Design the pressure body of a 2 inch ball valve for water and dilute chemicals. Sizes are from the ball's centre.

- Ball: 79 mm, floating, put in along the pipe.
- Fixed seat at one end: 63.6 mm outside, back at 33.5 mm, with a 54.5 x 2.5 O-ring behind it.
- Carrier for the other seat: 82.8 mm seal land, 86 x 2 mm thread from 45 to 55 mm.
- Union nuts: 97 x 2.5 mm thread, 28 to 51 mm out on both sides. Flat pipe connectors seal at 55 mm: on a 57 x 3 mm O-ring in this body at the fixed seat's end, on the carrier's own at the other.
- Stem: 21.9 mm, put in from inside; its washer bears upward at 38.4 mm. O-rings at 46 and 54 mm.
- Actuator adapter: tapered socket, 48.8 mm at 30 mm height, 0.5 degrees a side, four lobes on a 50 mm circle, 12.1 mm at 30 mm height, 0.6 degrees a side; two M6 cross screws at 73 mm.
- Nut lock: seat 51 mm to the side, 28 x 29 mm; 3.4 mm centre hole, recessed 5.4 mm up; underside hollow, 23.4 mm along the pipe x 24 mm, 4.5 mm deep, round an 8.2 mm post.
- Loads: 10 bar; 65 N m through the neck.
- No wetted metal. 5,000 a year.

The liquid rules out metal, and the many faces suit moulding, so the body is PVC, moulded over three side cores. Threads and the carrier's bore are turned afterwards and the stem's bore is reamed, because these must be round and free of draft.

The ball enters through the 83 mm carrier bore. Outside that the body is 94 mm, which leaves 5.5 mm of wall and 1 MPa x 41.5 / 5.5 = 7.5 MPa at 10 bar. The fixed end would be a thick lump round the waterway, so a deep ring is cored out of it.

The chamber's roof has a flat at 38.4 mm for the stem's washer, which stops the stem from blowing out. The neck is cored too. Its drafted outside is the adapter's taper, and its four lobes carry the torque: 65 N m / (4 x 25 mm) = 650 N each. Two drafted slots wedge the M6 nuts.

On the side pad, two rails keep the nut lock from turning. A moulded stud passes through the lock and is heat staked to a 5 mm head.

The model, in CadQuery:

```python
"""Valve body."""

from math import cos, pi, radians, sin, tan
import cadquery as cq

QUADRANTS = [(1, 1), (-1, 1), (-1, -1), (1, -1)]
F05 = [(25 * cos(pi / 4) * i, 25 * sin(pi / 4) * j) for i, j in QUADRANTS]  # centres of the neck's lobes
BORE_R = 25
BODY_R, BODY_END, CHAMBER_R, STEM_FLAT = 47, 55, 41, 38.4
UNION_D, UNION_PITCH, UNION_FROM, UNION_TO = 97, 2.5, 28, 51
FLUTE_DEPTH, FLUTE_TIP, FLUTE_ANGLE = 1.45, 0.63, 60  # 0.2 under the nut's thread on the diameter
CARRIER_D, CARRIER_PITCH, CARRIER_SEAL_R, CARRIER_THREAD = 86, 2, 41.5, 45
SEAT_R, SEAT_FRONT, SEAT_BACK = 32, 24, 33.5
SEAT_GLAND = [(26.8, SEAT_BACK), (26.8, SEAT_BACK + 2), (30.2, SEAT_BACK + 2), (30.2, SEAT_BACK)]
UNION_GLAND = [(27.3, BODY_END), (27.3, BODY_END - 2.3), (31.4, BODY_END - 2.3), (31.4, BODY_END)]
NECK_R, NECK_TOP, LOBE_R, NECK_DRAFT, LOBE_DRAFT = 24.4, 85, 6, 0.5, 0.6
NECK_ROOT, NECK_FLOOR, NECK_SCREW_Z, NUT_SLOT = 30, 44, 73, (13.2, 20.6)
STEM_D = 22
STEM_LEAD = 1.3
PAD, PAD_TOP, LOCK_H, STUD_HEAD_D = (28, 29), 51, 7, 5
PAD_POCKET, PAD_FLOOR, STUD_D, STUD_HEAD_H = (16.6, 23), 46, 3, 1.6
STUD_TOP = PAD_TOP + LOCK_H - STUD_HEAD_H


def turned(outline, axis="Z"):
    """A solid of revolution from (radius, length) points."""
    plane = {"X": "YX", "Y": "XY", "Z": "XZ"}[axis]
    return cq.Workplane(plane).polyline(outline).close().revolve(360, (0, 0, 0), (0, 1, 0))


def post(r, start, end, draft=1.0, axis="Z"):
    """A round post or core pin along the axis, which narrows from start to end."""
    tip = r - abs(end - start) * tan(radians(draft))
    return turned([(0, start), (r, start), (tip, end), (0, end)], axis)


def flipped(outline):
    return [(r, -a) for r, a in reversed(outline)]


UNION_LAND = [(BODY_R, UNION_FROM - 1.5), (UNION_D / 2, UNION_FROM), (UNION_D / 2, UNION_TO), (BODY_R, UNION_TO + 1.5)]
END_CORE = [(32.7, BODY_END), (32.9, 40), (36.3, 36.5), (36.5, 28.5), (41.3, 28.5), (41.8, BODY_END)]
CARRIER_BORE = [(CARRIER_D / 2 - 0.54 * CARRIER_PITCH, BODY_END), (CARRIER_D / 2 - 0.54 * CARRIER_PITCH, 39.5),
                (CARRIER_SEAL_R, 38), (CARRIER_SEAL_R, SEAT_FRONT)]


def valve_body_moulding():
    closed_end = [(SEAT_R - 0.1, SEAT_BACK), *SEAT_GLAND[::-1], (BORE_R, SEAT_BACK), (BORE_R + 0.3, BODY_END), *UNION_GLAND, *END_CORE]
    chamber = [(0, -SEAT_FRONT), (CHAMBER_R - 0.65, -SEAT_FRONT), (CHAMBER_R + 0.1, BODY_END), (0, BODY_END)]

    body = post(NECK_R, NECK_ROOT, NECK_TOP, NECK_DRAFT)
    for x, y in F05:
        body = body.union(post(LOBE_R, NECK_ROOT, NECK_TOP, LOBE_DRAFT).translate((x, y, 0)))

    # notches in the neck's ring
    notches = (
        cq.Workplane("XY", origin=(0, 0, NECK_TOP))
        .pushPoints([(0, NECK_R), (0, -NECK_R)])
        .rect(12.6, 14.8)
        .extrude(NECK_FLOOR - 1 - NECK_TOP, taper=0.6)
    )
    body = body.cut(notches)
    body = body.union(turned([(0, -BODY_END), (BODY_R, -BODY_END), *flipped(UNION_LAND), *UNION_LAND, (BODY_R, BODY_END), (0, BODY_END)], "X"))

    # pockets between the ring and the stem's boss
    draft = (NECK_TOP - NECK_FLOOR) * tan(radians(0.6))
    outer, inner = NECK_R - 3.9, STEM_D / 2 + 4
    pockets = turned([(inner, NECK_TOP), (outer, NECK_TOP), (outer - draft, NECK_FLOOR), (inner + draft, NECK_FLOOR)])
    web = (
        cq.Workplane("YZ")
        .polyline([(-7.5, NECK_TOP), (7.5, NECK_TOP), (7.5 + draft, NECK_FLOOR), (-7.5 - draft, NECK_FLOOR)])
        .close()
        .extrude(NECK_R, both=True)
    )
    body = body.cut(pockets.cut(web))

    slot_x = sum(NUT_SLOT) / 2
    for width, floor in ((10.25, NECK_SCREW_Z - 4.2), (8, NECK_FLOOR)):  # two nuts wedge in the slots' draft
        slots = (
            cq.Workplane("XY", origin=(0, 0, NECK_TOP))
            .pushPoints([(slot_x, 0), (-slot_x, 0)])
            .rect(NUT_SLOT[1] - NUT_SLOT[0], width)
            .extrude(floor - NECK_TOP, taper=0.6)
        )
        body = body.cut(slots)
    for x, y in F05:
        body = body.cut(post(2.75, NECK_TOP, NECK_FLOOR - 1, 0.55).translate((x, y, 0)))

    # pad for the nut lock
    pad = cq.Workplane("XY").center(0, PAD_TOP - 6).rect(PAD[0], 12).extrude(PAD[1] / 2, both=True, taper=0.6)
    lugs = (
        cq.Workplane("XY")
        .pushPoints([(-10, PAD_TOP + 1), (10, PAD_TOP + 1)])
        .rect(3, 5)
        .extrude(11.5, both=True, taper=0.6)
    )
    pad_pocket = (
        cq.Workplane("ZX", origin=(0, PAD_TOP, 0))
        .rect(*PAD_POCKET[::-1])
        .extrude(PAD_FLOOR - PAD_TOP, taper=1)
    )
    body = body.union(pad).union(lugs).cut(pad_pocket)

    # the stud that holds the nut lock, up to its head; it is moulded 4.4 mm longer, which staking turns into the head
    body = body.union(post(STUD_D / 2 + 1.2, PAD_FLOOR, PAD_TOP, 1, "Y"))
    body = body.union(post(STUD_D / 2 + 0.09, PAD_TOP, STUD_TOP, 0.6, "Y"))

    # the flat that the stem's shoulder bears on
    flat = (
        cq.Workplane("XY")
        .box(BODY_END + NUT_SLOT[1] + 1, 40, 10, centered=(False, True, False))
        .translate((-BODY_END, 0, STEM_FLAT))
    )
    body = body.cut(turned(chamber, "X").cut(flat))
    body = body.cut(turned(flipped([(0, 0), (SEAT_R, 0), (SEAT_R, SEAT_FRONT), *closed_end, (42, BODY_END + 1), (0, BODY_END + 1)]), "X"))
    return body.cut(post(STEM_D / 2, NECK_TOP, NECK_ROOT, 0))


def valve_body_unstaked():
    top = FLUTE_TIP / 2 + (FLUTE_DEPTH + 0.1) * tan(radians(FLUTE_ANGLE / 2))
    r, start = UNION_D / 2, UNION_FROM - UNION_PITCH

    # one turn of the union thread at the carrier's end; the other end's is left plain
    helix = cq.Wire.makeHelix(UNION_PITCH, UNION_PITCH, r)
    flute = (
        cq.Workplane("XZ")
        .polyline([(r - FLUTE_DEPTH, -FLUTE_TIP / 2), (r + 0.1, -top), (r + 0.1, top), (r - FLUTE_DEPTH, FLUTE_TIP / 2)])
        .close()
        .sweep(cq.Workplane(obj=helix), isFrenet=True)
        .rotate((0, 0, 0), (0, 1, 0), 90)
    )

    body = valve_body_moulding()
    body = body.cut(turned([(0, SEAT_FRONT), (0, BODY_END), *CARRIER_BORE], "X"))
    body = body.cut(turned([(0, CARRIER_THREAD - 2), (CARRIER_D / 2, CARRIER_THREAD - 2), (CARRIER_D / 2, BODY_END), (0, BODY_END)], "X"))

    # the 30 degree mouth of the stem's bore, which an O-ring enters
    body = body.cut(post(STEM_D / 2 + STEM_LEAD * tan(pi / 6), STEM_FLAT, STEM_FLAT + STEM_LEAD, 30))

    # for the adapter's two screws
    body = body.cut(cq.Workplane("YZ", origin=(-NECK_R, 0, NECK_SCREW_Z)).circle(3.3).extrude(2 * NECK_R))

    turns = [flute.val().moved(cq.Location((start + k * UNION_PITCH, 0, 0))) for k in range(11)]
    return body.cut(cq.Workplane("XY").newObject(turns))


stud_head = cq.Workplane("ZX", origin=(0, STUD_TOP, 0)).circle(STUD_HEAD_D / 2).extrude(STUD_HEAD_H)

result = valve_body_unstaked().union(stud_head)
```
